- Connects a carton gripper to a robot's tool flange. Datum: flange axis and face.
- Flange: ISO 9409-1-125-6-M10, six M10 threads on a 125 mm circle, first at 0°. Its 10 mm pin hole is at 90° on the same circle, its recess 80 mm wide.
- A centring ring fits that recess; on the plate's side it is 72.09 mm across and 8 mm long, and is pressed in.
- A 10 mm diamond locating pin is pressed into the plate; its 13 mm collar, 2 mm high, sits between plate and flange.
- Two slotted rails, 40 × 40 mm, run along x below the plate at y ±125; their slots take M8 nuts.
- Load: gripper and carton, 23 kg, at 5 m/s² in any direction, and at up to 35 m/s² when a tripped drive closes its brake at speed.
- The gripper must go back to the same place after removal.
- Indoors; keep it light. 300 a year.

Strength asks little here. Lifting takes 23 × (9.81 + 5) = 340 N, half to each rail. At the nearest flange screws, 71 mm from the rail's middle, that bends the plate with 170 × 71 / (218 × 9.53² / 6) = 4 MPa. A tripped drive's brake asks 23 × (9.81 + 35) = 1030 N, and so 11 MPa; 6061-T6 yields at about 240.

The thickness of 9.53 mm comes from the locating parts: it holds the ring over its full 8 mm and the pin over 7.4 mm. Aluminium 6061-T6 keeps it light.

The plate is 240 × 290 mm, so it covers both rails to their outer edges. Four 9 mm holes, 180 mm apart along each rail, take the M8 screws.

It is laser-cut. The 72 mm seat is then bored and the pin's hole reamed, because these two decide whether the gripper returns to its place. A 14 mm recess, 2.1 mm deep, takes the pin's collar, so the plate lies flat on the flange.

The model, in build123d:

```python
"""Gripper plate. Its underside is z = 0; the flange's face lies on its top, at z = 9.53."""

import math
from build123d import *

def polar(length, angle, origin=(0, 0)):
    return (origin[0] + length * math.cos(math.radians(angle)), origin[1] + length * math.sin(math.radians(angle)))


def bolt_circle(diameter, count, first=0):
    return [polar(diameter / 2, first + 360 * k / count) for k in range(count)]


def grid(along, across, origin=(0, 0)):
    return [(origin[0] + i * along / 2, origin[1] + j * across / 2) for i, j in ((-1, -1), (1, -1), (1, 1), (-1, 1))]


COLLAR_RECESS = (4, 2.1)
CLEARANCE = {3: 3.4, 4: 4.5, 5: 5.5, 6: 6.6, 8: 9, 10: 11, 12: 13.5, 16: 17.5, 20: 22}
TOOL_HOLES = bolt_circle(125, 6)
TOOL_DOWEL_AT = (0, 62.5)
TOOL_DOWEL = (10, 18)
GRIP_PLATE, GRIP_PLATE_T, GRIP_PLATE_CORNER, GRIP_PILOT = (240, 290), 9.53, 15, 72
RAIL_SPAN = 250
GRIP_HOLES = grid(180, RAIL_SPAN)
HIGH = (Align.CENTER, Align.CENTER, Align.MAX)


def flank_normal(first, second):
    (x0, y0, r0), (x1, y1, r1) = first, second
    return math.degrees(math.atan2(y1 - y0, x1 - x0) - math.acos((r0 - r1) / math.hypot(x1 - x0, y1 - y0)))


def belt(circles, inset=0):
    """The outline of a belt laid anticlockwise round circles (x, y, r); a negative r presses it in from outside."""
    circles = [(x, y, r - inset) for x, y, r in circles]
    spans = []
    for pair in zip(circles, circles[1:] + circles[:1]):
        spans.append([polar(r, flank_normal(*pair), (x, y)) for x, y, r in pair])
    with BuildSketch() as outline:
        with BuildLine():
            for (start, end), (after, _) in zip(spans, spans[1:] + spans[:1]):
                TangentArc(end, after, tangent=Line(start, end) % 1)
        make_face()
    return outline.sketch


def rounded(size, radius, at=(0, 0)):
    return belt([(x, y, radius) for x, y in grid(size[0] - 2 * radius, size[1] - 2 * radius, at)])


def at_height(points, z, up=True):
    """Places on a face at z that looks up, or down."""
    return [Location((x, y, z), (0 if up else 180, 0, 0)) for x, y in points]


def drilled(places, diameter, depth):
    """Cuts flat-bottomed holes into the part that is being built."""
    with Locations(*places):
        Cylinder(diameter / 2, depth, align=HIGH, mode=Mode.SUBTRACT)


def through(points, diameter):
    with Locations(*points):
        Cylinder(diameter / 2, 1000, mode=Mode.SUBTRACT)


def diamond_holes(places, diameter, depth):
    """Cuts H7 holes for diamond pins, with the recesses for their collars."""
    drilled(places, diameter, depth)
    drilled(places, diameter + COLLAR_RECESS[0], COLLAR_RECESS[1])


def flat_piece(outline, thickness, *holes):
    """A plate with sets of holes (points, diameter)."""
    with BuildPart() as plate:
        extrude(outline, amount=thickness, dir=(0, 0, 1))
        for points, diameter in holes:
            through(points, diameter)
    return plate.part


with BuildPart() as plate:
    add(flat_piece(rounded(GRIP_PLATE, GRIP_PLATE_CORNER), GRIP_PLATE_T, (TOOL_HOLES, CLEARANCE[10]), (GRIP_HOLES, CLEARANCE[8]), ([(0, 0)], GRIP_PILOT)))
    diamond_holes(at_height([TOOL_DOWEL_AT], GRIP_PLATE_T), TOOL_DOWEL[0], GRIP_PLATE_T)

result = plate.part
```
